- Closes the rear of a 24 kV connector once its screw is tight, and lets a fitter sense voltage from outside.
- Datum: x = 0 at the plug's inner tip, positive outward.
- Rubber socket: 44 mm across at x = 0 and 51.1 at x = 64, where it ends. The plug must stretch it by 2 mm all along.
- Live screen in the socket's wall up to x = 7; earth from x = 64.
- Held inside: a live brass insert, 30 mm across with a shallow groove, x = -0.5 to 37.5, knurled from x = 1.5 to 6.5. Also a 24 mm hexagon with a groove, from x = 52 to 73, earthed by a conductive cap that comes off for sensing.
- Torque enters at the hexagon and leaves at the insert: 30 Nm, 50 at worst.
- 125 kV impulse, damp outside, 30,000 a year.

Torque and voltage both cross the same solid piece. Mineral-filled epoxy, transfer moulded round both metal inserts, carries the two and leaves no air at the metal.

The outside is a plain cone, 46 mm at the tip and 53.1 mm at the end of its 64 mm. That is 2 mm over the socket everywhere. The taper is also the draft, and the mould parts at the outer rim, so the sealing face has no seam. The tip is rounded by 2 mm so it won't cut the rubber.

Between the inserts lies 14.5 mm of resin, which insulates and forms the small capacitor a detector needs. Along the cone, 57 mm separates live from earth.

The thinnest resin is the ring round the brass insert at the tip. The whole 50 Nm crosses it to reach the knurl, at a shear of about 3 MPa. Resin in the inserts' grooves stops them pulling out. The knurl stops the brass turning: over its 5 mm, 50 Nm shears the resin at about 7 MPa.

The model, in CadQuery:

```python
"""Insulating plug."""

import math

import cadquery as cq

CONE_TIP_D = 46
CONE_FOOT_D = 56
CONE_L = 90
TAPER = (CONE_FOOT_D - CONE_TIP_D) / 2 / CONE_L
ROD_D = 30
EDGE = 0.5
KEY_W = 10
KEY_RAMP = 3
KEY_DEPTH = 1.5
KEY_R = 6
INSERT_L = 38
INSERT_NOSE = 10
INSERT_PROUD = 0.5
INSERT_KEY = 14
TEST_AF, TEST_SUNK, TEST_PROUD = 24, 12, 9
TEST_END_D, TEST_NOSE, TEST_CHAMFER, TEST_KEY_AT, TEST_KEY_W = 23, 3, 3, 2, 2
PLUG_L = 64


def revolved(*corners):
    """A half section revolved about X. Each corner is (along the axis, radius), with its rounding as a third."""
    points = [c[:2] for c in corners]
    half = cq.Sketch().polygon(points + points[:1])
    for along, radius, *rounding in corners:
        if rounding:
            corner = cq.selectors.NearestToPointSelector((along, radius, 0))
            half = half.vertices(corner).fillet(rounding[0]).reset()
    return cq.Workplane("XZ").placeSketch(half).revolve(360, (0, 0, 0), (1, 0, 0))


def cone_r(depth):
    """Radius of the plug's cone, so far from its tip."""
    return CONE_TIP_D / 2 + TAPER * depth


def key_groove(at):
    """Corners of a shallow, fully blended groove that locks cast-in metal along its axis."""
    r, root = ROD_D / 2, ROD_D / 2 - KEY_DEPTH
    return [(at, r, KEY_R), (at + KEY_RAMP, root, KEY_R), (at + KEY_W - KEY_RAMP, root, KEY_R), (at + KEY_W, r, KEY_R)]


def insert_outline():  # the knurl is not drawn
    r = ROD_D / 2
    return [(0, 0), (0, r - EDGE), (EDGE, r), *key_groove(INSERT_KEY), (INSERT_L, r, INSERT_NOSE), (INSERT_L, 0)]


def make_test_point():  # x = 0 is the plug's outer face
    r, clear, root = TEST_END_D / 2, TEST_END_D / 2 + TEST_CHAMFER, TEST_AF / 2 - 1
    nose, key = TEST_NOSE - TEST_SUNK, -TEST_KEY_AT
    turned = revolved((-TEST_SUNK, 0), (-TEST_SUNK, r, TEST_NOSE), (nose + EDGE, r, 0.4), (nose + EDGE, clear),
                      (key - TEST_KEY_W, clear), (key - TEST_KEY_W, root), (key, root), (key, clear),
                      (TEST_PROUD - TEST_CHAMFER / 2, clear), (TEST_PROUD, r), (TEST_PROUD, 0))
    return (
        cq.Workplane("YZ")
        .workplane(offset=-TEST_SUNK)
        .polygon(6, TEST_AF / math.cos(math.pi / 6))
        .extrude(TEST_SUNK + TEST_PROUD)
        .intersect(turned)
    )


def plug_cone():  # x = 0 is the tip
    return revolved((0, 0), (0, CONE_TIP_D / 2, 2), (PLUG_L, cone_r(PLUG_L), 1), (PLUG_L, 0))


result = (
    plug_cone()
    .cut(revolved(*insert_outline()).translate((-INSERT_PROUD, 0, 0)))
    .cut(make_test_point().translate((PLUG_L, 0, 0)))
)
```
